A flooded robot fish needs fixed ballast low in its belly to stay upright and to balance a heavy tail. Coordinates: x aft from the nose, z up from the canister's axis.

- Five identical plates stand side by side in a 15.2 mm wide space. Together they must weigh at least 80 g in water.
- Two 4 mm pegs pass through all of them, at (66, −37) and (118, −48.5).
- Above: the canister's saddle reaches down to z −44.8 from x 73.7 to 97.3, and to −39.8 aft of that.
- Below: the skin, at the outermost plates, is at z −45.5 at x 59, −50 at x 74, −55 at x 98 and −58 at x 128.
- A bolt boss ends at x 58.5, and a bracket starts at x 129.5.
- Fresh and pool water; 300 a year.

The space is shallow and curved, so the plate needs a dense material that survives pool water without paint. I use 316 stainless, laser-cut from 3 mm sheet. Five make 15 mm and fit the 15.2 mm space, as long as the sheet is no thicker than 3.04 mm. Sheet sold as 3 mm can run 0.1 mm over, and five would then make 15.5 mm and not go in, so measure it before cutting. Sheet that runs 0.1 mm under does no harm: at 2.9 mm five still weigh 86 g in water. Sheet sold as 2.5 mm is too thin, since five would weigh only 74 g.

The outline follows its surroundings. The top steps at x = 73 and 98 to pass under the saddle with 0.7 mm to spare, or 0.37 mm at the two rounded inner corners, and the lower edge follows the skin in straight runs. The ends stop at x = 59 and 128, short of boss and bracket.

That leaves about 850 mm², or 2.55 cm³. In water each plate weighs 2.55 × 7 = 18 g, and five give 89 g. The peg holes are 4.3 mm, so the plates slide on by hand. Corners are rounded at 1.5 mm.

The model, in CadQuery:

```python
"""Keel plate. Fixed ballast, low in chin and keel: it balances the servos and keeps the fish upright.
Drawn flat: x runs aft from the nose, y is the height from the canister's axis (the brief's z), and the thickness runs along z."""

import cadquery as cq

GAP = 0.3                      # play of the holes on the pegs, on the diameter
KEEL = [(59, -29), (73, -29), (73, -45.5), (98, -45.5), (98, -40.5), (128, -40.5), (128, -57.3), (113, -56.2), (98, -54.5), (74, -49.6), (59, -44.8)]
WEIGHT_T = 3
WEIGHT_R = 1.5
PEGS = [(66, -37), (118, -48.5)]
PEG_D = 4

shape = (
    cq.Sketch()
    .polygon([*KEEL, KEEL[0]])
    .vertices()
    .fillet(WEIGHT_R)
    .reset()
    .push(PEGS)
    .circle((PEG_D + GAP) / 2, mode="s")
    .reset()
)

result = cq.Workplane("XY").placeSketch(shape).extrude(WEIGHT_T)
```
